Inside an oven door, a part is needed that clamps the inner pane and keeps radiant heat off the door's front; the chamber behind reaches 250 °C through an opening 698 wide and 373 high. The pane is 690 x 350 x 4 in a hollow U seal whose legs are 4.4 thick when free, want 15 to 30% squeeze, and push with 100 N per metre. The window is 666 x 326; the chamber's opening starts 20 below it and ends 27 above it. Twelve M4 standoffs end 10.8 from the inner face of the door's back sheet. Their centres lie 21 outside the window's edge: five above and five below at a pitch of 166.5, and one at mid-height on each side. The door is 885.6 wide inside, and air must still rise in front of this part. Make 300 a year.

The standoffs fix the squeeze: 10.8 less 4 of glass leaves 3.4 for each leg, which is 23%. My part only has to stay flat between the screws. The seal runs 2.08 m round the pane, so it pushes with 208 N, or 17 N a screw.

I make a frame of 430 sheet, 1.2 thick, 750 x 396 outside, with the 666 x 326 window cut by laser. A rim of 12 is folded all round the outside, away from the pane. Without the rim, a strip 30 to 42 wide would bow between screws up to 185 apart and let the seal go slack. The rim reaches only 12 forward, so air can still rise in front of it.

At 750 the frame reaches 26 past the chamber's opening on each side, so it shades the door's front there. The holes are 4.8 for the M4 screws.

The model, in CadQuery:

```python
"""Oven door liner. A heat shield, flanged all round, that clamps the inner pane in its seal.

x = 0 is the door's middle, y = 0 the front of its outer glass, with y toward the chamber, and z = 0 the oven's underside.
"""

import math
import cadquery as cq

SHEET = 1.2
SEAM = 0.4  # between flanges
RIM = 12
M4_CLEAR = 4.8
POST_L = 55
FLOOR = 77
WINDOW_W = 666
GLASS = 5
GLASS_LAP = 12
LINER_W = 750
LINER_STAND = 12
PANE_BACK = 2.5
BLOCK_D = 13
PAN_Y = GLASS + SHEET
DOOR_BACK = PAN_Y + POST_L + SHEET
WINDOW = (107, 433)
MOUTH = 460


def flange(bend, leg, reach, t):
    """A flange that rises from the x axis, with the lengths of its bend and of its leg."""
    r = 2 * t
    c = math.sqrt(0.5)
    return (
        cq.Workplane("YZ")
        .moveTo(r, 0)
        .threePointArc((r - r * c, r - r * c), (0, r))
        .lineTo(t, r)
        .threePointArc((r - t * c, r - t * c), (r, t))
        .close()
        .extrude(bend / 2, both=True)
        .union(
            cq.Workplane("XY", origin=(0, 0, r))
            .box(leg, t, reach - r, centered=(True, False, False))
        )
    )


def pan(width, height, reach, t=SHEET):
    """A sheet on z = 0, its edges bent up to this outside height; the long flanges shut the corners."""
    r = 2 * t
    part = cq.Workplane("XY").box(width - 2 * r, height - 2 * r, t, centered=(True, True, False))
    long_flange = flange(width - 2 * r, width, reach, t).translate((0, -height / 2, 0))
    short_flange = flange(height - 2 * r, height - 2 * (t + SEAM), reach, t).translate((0, -width / 2, 0))
    for n in range(4):
        edge = short_flange if n % 2 else long_flange
        part = part.union(edge.rotate((0, 0, 0), (0, 0, 1), 90 * n))
    return part


def middle(limits):
    return sum(limits) / 2


def spread(pitch, count):
    return [pitch * (n - (count - 1) / 2) for n in range(count)]


def liner_screws():
    """Five below the pane, five above it, and one at each side."""
    out = GLASS_LAP + PANE_BACK + BLOCK_D / 2
    rows = [(x, z + way * out) for z, way in zip(WINDOW, (-1, 1)) for x in spread(WINDOW_W / 4, 5)]
    return rows + [(side * (WINDOW_W / 2 + out), middle(WINDOW)) for side in (-1, 1)]


low, high = FLOOR - 10, MOUTH + 3
y = DOOR_BACK - LINER_STAND

window = (
    cq.Workplane("XZ", origin=(0, y, middle(WINDOW)))
    .rect(WINDOW_W, WINDOW[1] - WINDOW[0])
    .extrude(SHEET)
    .edges("|Y")
    .fillet(4)
)
screws = (
    cq.Workplane("XZ", origin=(0, y, 0))
    .pushPoints(liner_screws())
    .circle(M4_CLEAR / 2)
    .extrude(SHEET)
)

liner = (
    pan(LINER_W, high - low, RIM)
    .rotate((0, 0, 0), (1, 0, 0), 90)
    .translate((0, y, (low + high) / 2))
    .cut(window)
    .cut(screws)
)

result = liner
```
